Two identical rings seal the ball of a half-inch valve, one on each side, so we need 400,000 a year. Work from the ball's centre, with x outwards along the pipe.

The ball is 25 ± 0.01 mm. Each ring sits in a pocket 21.5 mm across with its floor at x 11.5 ± 0.02, and the pocket is open inwards to x 8. The way through the valve is 15 mm. When the ball is shut, its surface is unbroken only up to 9.5 mm from the pipe's axis, so contact must stay within that.

The valve must be tight on gas at almost no pressure, so the ring has to press on the ball by itself. It must also carry 960 N from the ball at 40 bar. The ball turns on it by hand, so friction must be low. It meets fuel gas or water, at -20 to +60 °C.

Low friction against the ball and resistance to gas and water point to PTFE. It cannot be injection moulded, so the ring is turned from sintered tube.

It is 15 mm inside, 21.45 mm outside and 2.75 mm thick. A spherical land touches the ball from 7.5 to 8.8 mm off the pipe's axis, inside the 9.5 mm allowed. At 40 bar, 960 N on its 67 mm², seen along the pipe, is 14 MPa.

To press without line pressure, the ring is made 0.045 mm too long for the pocket floor and 0.045 mm too tight for the ball, about 0.11 mm of squeeze along the pipe. A solid ring would make that stiff and sensitive to tolerances. So it stands only on its heel, outside 19.4 mm, and the back falls away in a cone to 0.2 mm at the bore, where the lip can spring. Small chamfers break the outer corners.

The model, in CadQuery:

```python
"""Seat."""

import cadquery as cq

BORE = 15
BALL_D = 25
POCKET_X = 11.5
SEAT_D, SEAT_X, SEAT_CHAMFER = 21.45, 8.8, 0.2
HEEL_D, LIP_RELIEF = 19.4, 0.2  # a seat stands on its outer heel, and its lip springs back into a cone behind it
SEAT_SQUEEZE = 0.045  # each seat is drawn free, so far into both ball and pocket floor: 0.11 of preload along the pipe

back = POCKET_X + SEAT_SQUEEZE
section = (
    cq.Sketch()
    .polygon([
        (SEAT_X, BORE / 2),
        (back - LIP_RELIEF, BORE / 2),
        (back, HEEL_D / 2),
        (back, SEAT_D / 2),
        (SEAT_X, SEAT_D / 2),
        (SEAT_X, BORE / 2),
    ])
    .vertices(">Y")
    .chamfer(SEAT_CHAMFER)
    .reset()
    .circle(BALL_D / 2 - SEAT_SQUEEZE, mode="s")
)
seat = cq.Workplane("XY").placeSketch(section).revolve(360, (0, 0, 0), (1, 0, 0))

result = seat
```
